Each toy puppy has two of these eyes, so 200,000 are needed a year, all alike for left and right. An eye lies in an oval socket of the ABS face, 17.8 mm wide and 1.3 times as tall at the rim, 1.5 mm deep, with sides that slope in by 0.63 mm per mm of depth; the middle of the socket's floor is 1.4 mm thick and has a 3.6 mm hole, with free room behind. The hole slants 28° from square to the floor, so a peg that stands square passes it only up to 3.3 mm thick. It must sit the same way up every time, and must not come out if a child gets hold of its edge and pulls with 67 N.

An eye that comes out is a small part in a child's mouth, so I don't trust glue alone. The eye is moulded in ABS with a 3 mm peg that goes through the floor and is melted over behind it. The peg is moulded 3.6 mm longer than it needs to be, which is just the plastic for a head 6 mm across and 0.9 mm thick. Pulled by its edge, the eye pries on its far side, so the peg carries about 2 × 67 / 7.1 = 19 MPa.

The body is 17.6 mm wide and 22.9 tall, with the socket's slope on its sides, which leaves 0.1 mm all round. The oval stops it turning, so one central peg is enough. Its front is a low dome, 1.5 mm high, that meets the socket's rim and gives a fingernail little to catch.

The mould is gated on the end of the peg, where the melted head swallows the mark.

The part in build123d (millimetres):

```python
"""Eye."""

import math
from build123d import *

LIMB_WALL = 1.4
GAP = 0.1  # at seams
EYE_R, EYE_OVAL, EYE_SUNK, EYE_DOME, EYE_FLARE = 8.8, 1.3, 1.5, 1.5, 0.63
STAKE_D = 3
STAKE_HEAD = (6, 0.9)


def pin(at, d, z0, z1):
    return Solid.make_cylinder(d / 2, abs(z1 - z0), Plane((*at[:2], min(z0, z1))))


def peg(at, d, z0, z1, draft=0):
    """A pin from z0 with a chamfered end at z1."""
    length = abs(z1 - z0)
    end = d / 2 - length * math.tan(math.radians(draft))
    outline = Face(Wire.make_polygon([(0, 0, 0), (d / 2, 0, 0), (end, 0, length - 0.3), (end - 0.3, 0, length), (0, 0, length)]))
    return Plane((*at[:2], z0), z_dir=(0, 0, z1 - z0)).location * Solid.revolve(outline, 360, Axis.Z)


def staked(at, root, back, is_set):
    """A peg through the mask, whose inner face lies at back: with its head, or as long as it is moulded."""
    wide, high = STAKE_HEAD
    if is_set:
        return [pin(at, STAKE_D, root, back), pin(at, wide, back, back - high)]
    return [peg(at, STAKE_D, root, back - high * (wide / STAKE_D) ** 2)]


is_set = True

with BuildPart() as lens:
    with BuildSketch(Plane.XZ):
        with BuildLine():
            Polyline((0, EYE_DOME), (0, GAP / 2 - EYE_SUNK), (EYE_R - (EYE_SUNK - GAP / 2) * EYE_FLARE, GAP / 2 - EYE_SUNK), (EYE_R, 0))
            TangentArc((0, EYE_DOME), (EYE_R, 0), tangent=(1, 0))
        make_face()
    revolve(axis=Axis.Z)
    scale(by=(1, EYE_OVAL, 1), about=(0, 0, 0))
    add(staked((0, 0), 0, -EYE_SUNK - LIMB_WALL, is_set))

result = lens.part
```
